Under the nose of a pavement delivery robot, two identical cross members join the frame's steel rails, whose inner faces are 395 mm apart and whose top and bottom faces are 25 mm apart, and carry the front suspension's subframe. Measured from the middle of the span, the subframe's 3 mm flange comes up against the underside with captive M6 nuts at 0 and ±85 mm, a floor sheet lies flat on top and is held at ±170 mm, an inertial unit is held on top of one of them at 100 and 154 mm, and a splash plate hangs below at 120 and 164 mm. A jolt puts 750 N upward on each member, shared by the three bolts, and a rare kerb strike about six times as much, up or down; road spray reaches them, and 200 are needed a year.

The member must lie flush with the rails on both faces and weld to them, so I take the same sort of section: 25 x 25 x 1.5 mm square tube in S235, sawn to 395 mm. It is coated after welding.

The M6 bolts come from above. Each passes a 13 mm hole in the upper wall, which also lets a 12 mm washer through, and seats on the lower wall around a 6.6 mm hole. The bolt then clamps only the lower wall to the flange, so it cannot crush the tube, and no head stands up under the floor sheet.

The middle hole is the weakest section. With 250 N at each bolt the moment there is 375 x 197.5 - 250 x 85 = 52,800 N mm. On the 619 mm³ that the holes and the rounded corners leave, this is 85 MPa, against 235. A kerb strike goes past yield in this sum; how far the welded ends relieve it is to be tested.

The light fittings get 3.3 mm pilot holes for 4.2 mm tapping screws. Both members have all the holes, so there is one part to stock.

The model, in CadQuery:

```python
"""Subframe cross tube."""

import cadquery as cq

TUBE = 25
TUBE_WALL = 1.5
RAIL_X = 210
CROSS_L = 2 * RAIL_X - TUBE
SUBFRAME_BOLTS = (-85, 0, 85)
DECK_SCREWS = (-170, 170)
SPLASH_SCREWS, IMU_SCREWS = (120, 164), (100, 154)
PILOT = 3.3

bore = (
    cq.Workplane("XY")
    .box(CROSS_L, TUBE - 2 * TUBE_WALL, TUBE - 2 * TUBE_WALL)
    .edges("|X")
    .fillet(2 - TUBE_WALL)
)
tube = cq.Workplane("XY").box(CROSS_L, TUBE, TUBE).edges("|X").fillet(2).cut(bore)

tube = (
    tube.faces(">Z")
    .workplane(origin=(0, 0, 0))
    .pushPoints([(x, 0) for x in (*DECK_SCREWS, *IMU_SCREWS)])
    .hole(PILOT, TUBE_WALL)
    .faces("<Z")
    .workplane(origin=(0, 0, 0))
    .pushPoints([(x, 0) for x in SPLASH_SCREWS])
    .hole(PILOT, TUBE_WALL)
)

# the heads seat on the lower wall
for side, d in ((">Z", 13), ("<Z", 6.6)):
    tube = (
        tube.faces(side)
        .workplane(origin=(0, 0, 0))
        .pushPoints([(x, 0) for x in SUBFRAME_BOLTS])
        .hole(d, TUBE_WALL)
    )

result = tube
```
